In a small gearbox the motor's torque enters through a pinion plugged into the end of the rotor shaft. Distances are from that shaft's end face.

- The mating gear has 76 straight teeth of module 0.9, 20 degrees, profile shift -0.5. It lies 1 to 19 mm out, on 40.5 mm centres.
- The pinion turns at 1,135 rpm and must drive the gear at 209 rpm.
- The shaft's bore is 11 mm wide for the first 16 mm, then 10 mm wide to a depth of 25 mm.
- Torque is 6.3 N m continuously (1,064 N on the teeth), with peaks of 19 N m.
- The pinion is held at one end only. Under load it tilts by about 0.02 mm across its face, which loads the teeth hardest next to the shaft.
- Food-grade gear oil; 15,000 hours at full load.
- 600 a year.

1,135 / 209 is 5.43, so a 76-tooth gear needs 14 teeth here. A profile shift of +0.5 balances the gear's -0.5 on these centres and also keeps so few teeth from being undercut.

Small teeth under continuous load need hard flanks on a tough core, hence 16MnCr5, hobbed and case hardened. The teeth are 20 mm long and stand 1 mm past the gear on each side. Toward the shaft each flank is relieved by 0.02 mm, to match the tilt.

The shank is 11.015 mm across, a light press fit that centres the pinion. It is also just under the teeth's root of 11.13 mm, so the hob can run out over it. Where it leaves the shaft, 1,064 N × 10 mm bends it with 10,640 / 131 mm³ = 81 MPa, about triple at peak torque.

The 10 mm tail takes a straight knurl against slipping at peak torque.  Centre holes at both ends allow grinding.

The part in build123d (millimetres):

```python
"""Rotor pinion. The rotor shaft's end face is at z = 38, and the teeth stand up from it."""

from math import acos, cos, degrees, hypot, pi, radians, sin, tan
from build123d import *

CENTRE_HOLE = (3.5, 3)  # mouth and depth
ROTOR_PINION = (0.9, 14, 0.5)
BACKLASH = 0.06
PINION_ADDENDUM = 0.9
ROTOR_TAPER = 0.02
GEAR_W = 18
ROTOR_TEETH_L = 20
SHANK_D, SHANK_L, SHANK_FIT, KNURL_D, KNURL_L = 11, 16, 0.015, 10, 8  # the rotor's pinion is plugged in, so that the shaft stays thick up to the teeth
GEAR_Z = 39
UP = (Align.CENTER, Align.CENTER, Align.MIN)


def polar(r, angle):
    return r * cos(radians(angle)), r * sin(radians(angle))


def contour(*corners):
    """Half section (radius, z) from corners (diameter, z), listed up the outside and down the bore; a third size chamfers the corner."""
    points, out = [Vector(c[0] / 2, c[1]) for c in corners], []
    for k, (corner, p) in enumerate(zip(corners, points)):
        near = (points[k - 1], points[(k + 1) % len(points)])
        out += [p + (q - p).normalized() * corner[2] for q in near] if len(corner) > 2 else [p]
    return [(p.X, p.Y) for p in out]


def centred(*corners):
    """The contour of a shaft that is ground between centres."""
    (d, depth), z0, z1 = CENTRE_HOLE, corners[0][1], corners[-1][1]
    return contour((0, z0 + depth), (d, z0), *corners, (d, z1), (0, z1 - depth))


def section(points):
    return Plane.XZ * Face(Wire.make_polygon(points))


def pitch_r(gear, addendum=0):
    module, teeth, shift = gear
    return module * (teeth / 2 + shift + addendum)


def toothing(gear, tip=1, root=1.25, backlash=BACKLASH):
    """Involute teeth, 20 degrees, one of them on +x. With a longer tip and a shorter root it is a ring gear's opening."""
    module, teeth, shift = gear
    alpha = radians(20)
    base = module * teeth / 2 * cos(alpha)
    start = hypot(base, module * (teeth / 2 * sin(alpha) - (1 - shift) / sin(alpha))) if root > 1 else pitch_r(gear, -root)

    def half(r):
        turn = acos(base / r)
        return degrees((pi / 2 + 2 * shift * tan(alpha) - backlash) / teeth + tan(alpha) - alpha - tan(turn) + turn)

    radii = [start + (pitch_r(gear, tip) - start) * k / 3 for k in range(4)]
    with BuildSketch() as outline:
        with BuildLine():
            for k in range(teeth):
                at, step = 360 * k / teeth, 360 / teeth
                rising, falling = ([polar(r, at + side * half(r)) for r in radii] for side in (-1, 1))
                Spline(rising)
                ThreePointArc(rising[-1], polar(radii[-1], at), falling[-1])
                Spline(falling)
                ThreePointArc(falling[0], polar(pitch_r(gear, -root), at + step / 2), polar(start, at + step - half(start)))
        make_face()
    return outline.sketch


def relieved(gear, taper):
    """The teeth where the hob has sunk far enough to take the taper off each flank."""
    module, teeth, shift = gear
    return module, teeth, shift - taper / sin(radians(20)) / module


def tapered_gaps(gear, z, width, taper):
    with BuildPart() as gaps:
        with Locations((0, 0, z)):
            Cylinder(pitch_r(gear, 2), width, align=UP)
        for end, teeth in ((z, relieved(gear, taper)), (z + width, gear)):
            with BuildSketch(Plane.XY.offset(end)):
                add(toothing(teeth, tip=1.05))
        loft(ruled=True, mode=Mode.SUBTRACT)
    return gaps.part


TEETH_Z = GEAR_Z + (GEAR_W - ROTOR_TEETH_L) / 2
ROTOR_TIP = 2 * pitch_r(ROTOR_PINION, PINION_ADDENDUM)
KNURL_Z = TEETH_Z - SHANK_L - KNURL_L
SHANK_PRESS = SHANK_D + SHANK_FIT
ROTOR_PINION_BLANK = centred((KNURL_D, KNURL_Z, 0.5), (KNURL_D, TEETH_Z - SHANK_L), (SHANK_PRESS, TEETH_Z - SHANK_L + 1), (SHANK_PRESS, TEETH_Z),
                             (ROTOR_TIP, TEETH_Z, 0.3), (ROTOR_TIP, TEETH_Z + ROTOR_TEETH_L, 0.5))

with BuildPart() as pinion:
    revolve(section(ROTOR_PINION_BLANK), Axis.Z)  # the shank's tail has a straight knurl, which is not drawn
    add(tapered_gaps(ROTOR_PINION, TEETH_Z, ROTOR_TEETH_L, ROTOR_TAPER), mode=Mode.SUBTRACT)

result = pinion.part
```
